The barrel is the upright body of an oil diffusion pump. Heights are from its lower end.

- Top: enters a flange socket of 121.25 mm, whose floor is at 272 mm. The flange bore is 114.65 mm.
- Boiler plate: 116.3 mm across, inserted from below, top face at 53 mm. Atmosphere pushes it upward.
- Side pipe: 33.7 mm outside, 26.5 mm bore, meets the outside wall squarely at 98 mm.
- Heater: enters from below. Its terminal block, 45.2 mm wide, reaches out through the wall under the side pipe, up to 40 mm.
- Jets 108 mm across pass down the bore.
- Above the plate: vacuum inside, 1 bar outside, silicone oil at 230 °C at the bottom. A water coil keeps the wall near 30 °C from 128 mm up.
- Little boiler heat may leak up the wall.
- 200 a year.

The flange socket and bore point to stock tube of 120.65 x 3 mm, sawn to 272 mm. It enters the socket with 0.6 mm play and lies flush with the flange bore. As a plain tube it buckles at about 65 bar, from 2E/(1-ν²) x (t/D)³, so 1 bar is no concern.

I use 304 because it stands hot oil and conducts poorly: 16 W/mK x 1,110 mm² x 200 K / 75 mm = 47 W up the wall.

The lower end is bored to 116.5 mm up to 53 mm. The shoulder this leaves sets the boiler plate's height, and the 1.03 kN from the atmosphere presses the plate onto it. The wall there is still 2.1 mm.

The side port is 26.5 mm, flush with the pipe's bore. Below it a notch 46 mm wide and 44 mm high, open at the bottom, lets the heater slide up with its terminals in place. Both openings are milled from one side.

The part in OpenSCAD (millimetres):

```openscad
// Barrel.

$fn = 192;

HEIGHT = 280;
BARREL_D = 120.65;  // 4 3/4 inch tube
BARREL_WALL = 3;
BARREL_R = BARREL_D / 2;
BORE_R = BARREL_R - BARREL_WALL;
PIPE_D = 33.7;
PIPE_WALL = 3.6;
PIPE_BORE = PIPE_D - 2 * PIPE_WALL;
ARM_Z = 98;
NOTCH_W = 46;  // passes the heater's terminals
NOTCH_H = 44;
NOTCH_R = 5;
VG100_THICK = 12;
VG100_SOCKET_H = 4;  // weld socket
BARREL_H = HEIGHT - VG100_THICK + VG100_SOCKET_H;
BOILER_Z = 46;
FLOOR_T = 7;
SKIRT_BORE = 116.5;  // the barrel is bored up to a shoulder that sets the boiler plate level
FLOOR_Z = BOILER_Z + FLOOR_T;
eps = 0.01;

module rounded_rectangle(w, h, r) {
    offset(r = r)
        square([w - 2 * r, h - 2 * r], center = true);
}

module barrel() {
    difference() {
        cylinder(r = BARREL_R, h = BARREL_H);
        translate([0, 0, -eps])
            cylinder(r = BORE_R, h = BARREL_H + 2 * eps);
        translate([0, 0, -eps])
            cylinder(d = SKIRT_BORE, h = FLOOR_Z + eps);
        rotate([90, 0, 90])
            linear_extrude(height = BARREL_D) {
                rounded_rectangle(NOTCH_W, 2 * NOTCH_H, NOTCH_R);
                translate([0, ARM_Z])
                    circle(d = PIPE_BORE);
            }
    }
}

barrel();
```
